Between the two jaws of a small gripper the drive is open from below, and chips would fall in. Design what closes it, to IP40.

Measure z from the finger face, up into the gripper, and x along the jaw travel from the centre. The body's underside is at z 0.9 and nothing may stand below it here. The jaws slide over this part with their undersides at z 2; when shut, their shoulders come in to x ±7.1. The drive head drops to z 2.04. Across the travel, the opening with its guide grooves is 12 mm wide.

M2 countersunk screws, heads 3.8 across and about 1.05 high, go into the body at x ±4.3, y ±8; the body can be recessed to suit. No load beyond knocks. It is taken off for service. 1,500 a year.

This is a thin flat lid that must not rust or bend, so it is laser-cut from brushed stainless 304, then drilled, countersunk and tumbled.

There is 1.1 mm between the body's underside and the sliding jaws. A 0.91 sheet set flush leaves 0.19 to the jaws and 0.23 to the drive head, well under the 1 mm that IP40 allows.

Its length of 13.6 stops 0.3 short of each jaw's shoulder when shut. Its width of 21.2 spans the 12 mm opening and reaches past the screws, which stand outside the grooves. The corners have a 2.5 radius.

The screw heads are higher than the sheet is thick. The holes are therefore 3.2 wide with a 4.5 countersink, so the heads sink 0.2 below the surface and their cones pass on into the body's own countersinks.

The part in build123d (millimetres):

```python
"""Centre plate. Its outer face, with the countersinks, is at z = 0 here: z 0.9 in the brief."""

from build123d import *

PLATE_LENGTH = 13.6
PLATE_WIDTH = 21.2
PLATE_R = 2.5
PLATE_T = 0.91
PLATE_SCREW_X, PLATE_SCREW_Y = 4.3, 8
PLATE_SCREWS = [(i * PLATE_SCREW_X, j * PLATE_SCREW_Y) for i, j in ((-1, -1), (1, -1), (1, 1), (-1, 1))]
PLATE_SINK = 4.5
PLATE_HOLE = 3.2


def facing_down(z):
    return Plane((0, 0, z), x_dir=(1, 0, 0), z_dir=(0, 0, -1))


with BuildPart() as plate:
    with BuildSketch():
        RectangleRounded(PLATE_LENGTH, PLATE_WIDTH, PLATE_R)
    extrude(amount=PLATE_T)
    with Locations(facing_down(0)), Locations(*PLATE_SCREWS):
        CounterSinkHole(PLATE_HOLE / 2, PLATE_SINK / 2, counter_sink_angle=90)

result = plate.part
```
